This is the lower housing of an adjustable four-spindle drill head, 400 a year, working among chips and cutting fluid. Measured from its underside and axis, it holds a 22 x 6 mm ball bearing at 4 mm height and a cover with a 121 mm spigot at 26 mm, fixed by six M5 screws on a 65.5 mm radius; inside, four 45.5 mm gear wheels run between 13.5 and 19.5 mm on a 44 mm radius, each on a 16 mm sleeve that passes down through the floor, slides 25° each way and has a 19.5 mm collar that must come up from below. Under the floor, four spindle carriers are each clamped with 3.3 kN and push up with 700 N; their open gear pockets reach 78.5 mm from the axis and need covering, and two layers of 0.4 mm shutters, 24 mm wide, must lie flush over the openings.

Tilt of the floor becomes error at the drill tips, so I choose ductile iron, more than twice as stiff as aluminium. At this volume it is sand cast, with 1° of draft, then turned, milled and painted.

The floor is 13 mm thick. Its four windows are 17 mm wide, 0.5 mm clear of the sleeve on each side, and widen to 20.5 mm in the middle to pass the collar. Bridges of 13 mm remain between them. A track 24.6 mm wide and 1 mm deep takes the shutters.

The rim is 160 mm across and so covers the pockets at their furthest. The room inside is 137 mm wide, but the mouth only 121: the wheels go in off-centre and run under a 5.5 mm flange that takes the screws. The bearing's seat is blind, so the floor stays closed below it. Two M6 holes lead grease into the room.

The model, in FreeCAD:

```python
"""Body."""

import FreeCAD as App
import Part
from FreeCAD import Vector
from math import cos, radians, sin, tan

spindles = 4
pivot_r = 44
first_slot, travel = 45, 25  # degrees to the middle of the first slot, and along it each way
front = -90
foot_bearing = (10, 22, 6)
drum_d, body_h, draft = 146, 26, 1
rim_d, rim_h, rim_round = 160, 5, 2
rib_count, rib_w, rib_top = 4, 7, 24
floor_t, room_d, room_top, mouth_d = 13, 137, 20.5, 121  # the wheels run under the flange that takes the screws
window_w, entry_w, entry_angle = 17, 20.5, 5  # each idler pinion comes up through the wide middle of its window
track_w, track_depth = 24.6, 1  # the shutters' track in the underside
foot_z, foot_relief_d = 4, 18
screw_count = 6
screw_r = 65.5
screw_d = 5
badge_z = 16.5  # height of nameplate and nipples
badge_r = drum_d / 2 + (body_h - badge_z) * tan(radians(draft))
nipple_angles = (front - 57, front + 57)
nipple_d = 6
nipple_tap = 7.5
rivet_d = 2
rivet_l = 5
rivet_angles = (-13.5, 13.5)

up = Vector(0, 0, 1)


def polar(r, angle, z=0):
    return Vector(r * cos(radians(angle)), r * sin(radians(angle)), z)


def radial(r, angle, z):
    """The place on a round wall, and the direction that points outward."""
    return polar(r, angle, z), polar(1, angle)


def round_piece(*corners):
    """A round piece, from the corners (diameter, height) of its half section."""
    points = [Vector(d / 2, 0, z) for d, z in corners]
    return Part.Face(Part.makePolygon(points + points[:1])).revolve(Vector(), up, 360)


def fillet_circle(solid, d, radius):
    """Round the circular edge of diameter d."""
    edges = [e for e in solid.Edges if isinstance(e.Curve, Part.Circle) and abs(e.Curve.Radius - d / 2) < 0.001]
    return solid.makeFillet(radius, edges)


def curved_slots(width, half_angle=travel):
    """Cutters for the curved slots through the floor."""
    inner, outer = pivot_r - width / 2, pivot_r + width / 2
    end = polar(pivot_r, half_angle) + polar(width / 2, half_angle + 90)
    start = Vector(end.x, -end.y, 0)
    arcs = [
        Part.Arc(polar(outer, -half_angle), polar(outer, 0), polar(outer, half_angle)),
        Part.Arc(polar(outer, half_angle), end, polar(inner, half_angle)),
        Part.Arc(polar(inner, half_angle), polar(inner, 0), polar(inner, -half_angle)),
        Part.Arc(polar(inner, -half_angle), start, polar(outer, -half_angle)),
    ]
    slot = Part.Face(Part.Wire([arc.toShape() for arc in arcs])).extrude(up * floor_t)
    return [slot.rotated(Vector(), up, first_slot + k * 360 / spindles) for k in range(spindles)]


def rib_section(z, reach, width):
    r = 1.5
    x1, x2, y = reach - 12 + r, reach - r, width / 2 - r
    centres = ((x2, y), (x1, y), (x1, -y), (x2, -y))
    arcs = [Part.makeCircle(r, Vector(cx, cy, z), up, 90 * i, 90 * i + 90) for i, (cx, cy) in enumerate(centres)]
    edges = []
    for arc, following in zip(arcs, arcs[1:] + arcs[:1]):
        edges += [arc, Part.makeLine(arc.Vertexes[-1].Point, following.Vertexes[0].Point)]
    return Part.Wire(edges)


def body_casting():
    """Drum, rim and ribs, drafted from the underside."""
    taper = 2 * tan(radians(draft))
    rim_top_d = rim_d - rim_h * taper
    drum_foot_d = drum_d + (body_h - rim_h) * taper
    casting = round_piece((0, 0), (rim_d, 0), (rim_top_d, rim_h), (drum_foot_d, rim_h), (drum_d, body_h), (0, body_h))
    casting = fillet_circle(casting, drum_foot_d, 3)
    casting = fillet_circle(casting, rim_top_d, rim_round)
    rib = Part.makeLoft(
        [
            rib_section(rim_h - 1, rim_d / 2 - rim_round, rib_w),
            rib_section(rib_top, drum_d / 2 + 0.8, rib_w - 1),
        ],
        True,
    )
    for k in range(rib_count):
        casting = casting.fuse(rib.rotated(Vector(), up, first_slot + k * 360 / rib_count))
    return casting.removeSplitter()


body = body_casting()
body = body.cut(
    round_piece((0, foot_z - 1), (foot_relief_d, foot_z - 1), (foot_relief_d, foot_z), (foot_bearing[1], foot_z), (foot_bearing[1], floor_t), (room_d, floor_t),
                (room_d, room_top), (mouth_d, room_top), (mouth_d, body_h), (0, body_h))
)
body = body.cut(curved_slots(window_w))
body = body.cut(curved_slots(entry_w, entry_angle))
track = Part.makeCylinder(pivot_r + track_w / 2, track_depth)
body = body.cut(track.cut(Part.makeCylinder(pivot_r - track_w / 2, track_depth)))
for k in range(screw_count):
    place = polar(screw_r, first_slot + k * 360 / screw_count, room_top)
    body = body.cut(Part.makeCylinder(screw_d / 2, body_h - room_top, place))
# the cutters for nipples and rivets stand 1 proud of the drafted wall
for a in nipple_angles:
    body = body.cut(Part.makeCylinder(nipple_d / 2, nipple_tap + 1, *radial(badge_r - nipple_tap, a, badge_z)))
for a in rivet_angles:
    body = body.cut(Part.makeCylinder(rivet_d / 2, rivet_l + 2, *radial(badge_r - rivet_l - 1, front + a, badge_z)))

result = body.removeSplitter()
Part.show(result)
```
